A tow arm's pivot stands on a pedestal made of two upright steel plates, 42 mm apart inside, which needs closing along its top and sloping front. Measured forward from the pivot's axis and up from the frame, the plates' edge runs level at 133 mm height to 116 mm, turns with an 8 mm radius, and slopes to 214 mm at the frame. A round pivot housing, 60 mm in diameter, stands at the rear. A brake post, 40 mm wide and 30 mm deep, is welded on top, centred 77 mm forward. It pulls up with about 1.7 kN, acting at the pivot's axis, and twists with 25 N m. Indoor use, 300 yearly.

This strip closes the pedestal into a box and carries the brake post. The post's pull acts 77 mm behind its centre, so it also tips the post with 1,700 × 0.077 = 131 N m. At 40 mm wide, the post ends 1 mm short of each side plate, so its load passes almost straight into them and hardly bends the strip. I make it 4 mm thick for sound welds to post and plates.

It is cut from S235, 42 mm wide to drop between the plates, and folded once. The bend's inner radius is one thickness, so its outside is 8 mm and follows the plates' corner.

The top runs back to 30 mm from the axis, where its straight end touches the round housing at the middle only. Beside each plate 8.6 mm stays open, so the top is not yet closed as asked. The end must be cut hollow to the housing's 30 mm radius, with its corners running on to 21.4 mm forward of the axis. The slope's outer edge stops 4 mm above the frame. It is coated with the whole weldment.

CAD program (CadQuery, mm):

```python
"""Pedestal cover. The pivot's axis is x = y = 0 and forward is -y; z counts from the floor, and the frame's top is at MODULE_Z."""

import math
import cadquery as cq

DECK_Z = 352
POST_TOP = DECK_Z + 2  # top of the posts that the frame stands on
PLATE = 5
BAR = 25
MODULE_Z = POST_TOP + PLATE + BAR
PEDESTAL_X, PEDESTAL_T, PEDESTAL_YS, NOSE_ZS = 25, 4, (-214, -116, -72), (457, 517)
PIVOT_D = 60

foot, crown, _ = PEDESTAL_YS
top = NOSE_ZS[1]
start = (foot + (crown - foot) * 0.03, MODULE_Z + (top - MODULE_Z) * 0.03)
bend = math.atan2(top - start[1], crown - start[0])  # angle between the top and the sloping front
inner = (crown + PEDESTAL_T * math.tan(bend / 2), top - PEDESTAL_T)

# bends have an inner radius of one thickness
result = (
    cq.Workplane("YZ")
    .polyline([
        (-PIVOT_D / 2, top),
        (crown, top),
        start,
        (start[0] + PEDESTAL_T * math.sin(bend), start[1] - PEDESTAL_T * math.cos(bend)),
        inner,
        (-PIVOT_D / 2, top - PEDESTAL_T),
    ])
    .close()
    .extrude(PEDESTAL_X - PEDESTAL_T, both=True)
    .edges(cq.selectors.NearestToPointSelector((0, crown, top)))
    .fillet(2 * PEDESTAL_T)
    .edges(cq.selectors.NearestToPointSelector((0, *inner)))
    .fillet(PEDESTAL_T)
)
```
